- Shares out the air of a robot gripper at 0.6 MPa.
- Inlet from below: a shut-off valve with a G1/4 male thread, which hangs from this part.
- Outlets: four valves, each fed by a 6 mm tube through a G1/8 fitting. Two tubes leave toward the gripper's middle and two start downward.
- Also a pressure gauge, to be read from the gripper's end, and a pressure switch, both G1/8.
- Mounting: under a flat plate on two M5 studs, 58 mm apart and 6 mm from the plate's edge. The studs are 30 mm long and have small weld collars.
- Room: 80 mm along that edge, between two valves.
- 40 a year, dry hall.

Seven air connections have to meet in 80 mm. A block of 6061-T6, 70 × 34 × 22 mm, gives six flat faces to drill from. Flat bar isn't stocked in that section, so the block is sawn from 40 × 25 mm bar and milled on all six faces. The rest is drilling and tapping.

One 6 mm gallery runs lengthwise from the end face, closed there by a G1/8 plug. The G1/4 inlet and the two downward outlets are tapped into the underside, and their drill holes open straight into the gallery. The inner long face has three G1/8 ports at 16 mm pitch, for the pressure switch and two valves. The gauge port is alone on the outer face, where it can be read. These four reach the gallery through 5 mm holes.

The stud holes lie 11 mm to one side of the gallery, which leaves over 3 mm of metal beside the plug's thread. They are countersunk on top, so the block sits flat over the weld collars.

CAD program (CadQuery, mm):

```python
"""Manifold. One gallery along X, with a G1/4 inlet and G1/8 ports for the four valves, the gauge and the pressure switch.

The origin is the block's middle: the plate's underside lies at z = 11, and the plate's edge at y = 17.
"""

import cadquery as cq

CLEAR = {3: 3.4, 4: 4.5, 5: 5.5, 6: 6.6}  # clearance holes
RUN_OUT = 3
G18, G14 = (9.73, 0.907), (13.16, 1.337)  # ISO 228 ports G1/8 and G1/4: diameter, pitch
MANIFOLD_W = 70
MANIFOLD_L = 34
MANIFOLD_H = 22
STUD_X = 29
STUD_Y = 11
BACK_PORTS, UNDER_PORTS = (-26, -10, 6), (-22, 22)  # pressure switch and the two valves at the gripper's other end; the two valves beside this part
PORT_DEPTH, INLET_DEPTH, GALLERY_D, STUD_SINK = 7, 9, 6, 1.5
GALLERY_L = MANIFOLD_W / 2 - BACK_PORTS[0] + GALLERY_D / 2


def aim(at, way):
    """A place whose Z points the given way."""
    return cq.Plane(origin=at, normal=way)


SIDES = (-1, 1)
IN_PORT = aim((0, 0, -MANIFOLD_H / 2), (0, 0, -1))
GAUGE_PORT = aim((0, MANIFOLD_L / 2, 0), (0, 1, 0))
END_PORT = aim((MANIFOLD_W / 2, 0, 0), (1, 0, 0))
BACK_MOUTHS = [aim((x, -MANIFOLD_L / 2, 0), (0, -1, 0)) for x in BACK_PORTS]
UNDER_MOUTHS = [aim((x, 0, -MANIFOLD_H / 2), (0, 0, -1)) for x in UNDER_PORTS]


def drill(body, places, d, depth, point=True):
    """Holes into the body, from each place along its -Z; a blind one ends in the drill's point."""
    tip = depth + (0.3 * d if point else 0)
    tool = (
        cq.Workplane("XZ")
        .polyline([(0, 0), (d / 2, 0), (d / 2, -depth), (0, -tip)])
        .close()
        .revolve(360, (0, 0, 0), (0, 1, 0))
        .val()
    )
    for place in places:
        body = body.cut(cq.Workplane(obj=tool.moved(place.location)))
    return body


def tap(body, places, size, depth):
    """Blind threads, and the tap drill's hole beyond them."""
    body = drill(body, places, size[0], depth, False)
    return drill(body, places, tap_drill(size), depth + RUN_OUT)


def tap_drill(size):
    return round(size[0] - size[1], 1)


manifold = cq.Workplane("XY").box(MANIFOLD_W, MANIFOLD_L, MANIFOLD_H)
manifold = drill(manifold, [END_PORT], GALLERY_D, GALLERY_L)
manifold = drill(manifold, [*BACK_MOUTHS, GAUGE_PORT], GALLERY_D - 1, MANIFOLD_L / 2, False)
manifold = tap(manifold, [IN_PORT], G14, INLET_DEPTH)
manifold = tap(manifold, [END_PORT, GAUGE_PORT, *BACK_MOUTHS, *UNDER_MOUTHS], G18, PORT_DEPTH)
studs = [(s * STUD_X, STUD_Y) for s in SIDES]
manifold = (
    manifold.faces(">Z")
    .workplane(origin=(0, 0, 0))
    .pushPoints(studs)
    .cskHole(CLEAR[5], CLEAR[5] + 2 * STUD_SINK, 90)
)

result = manifold
```
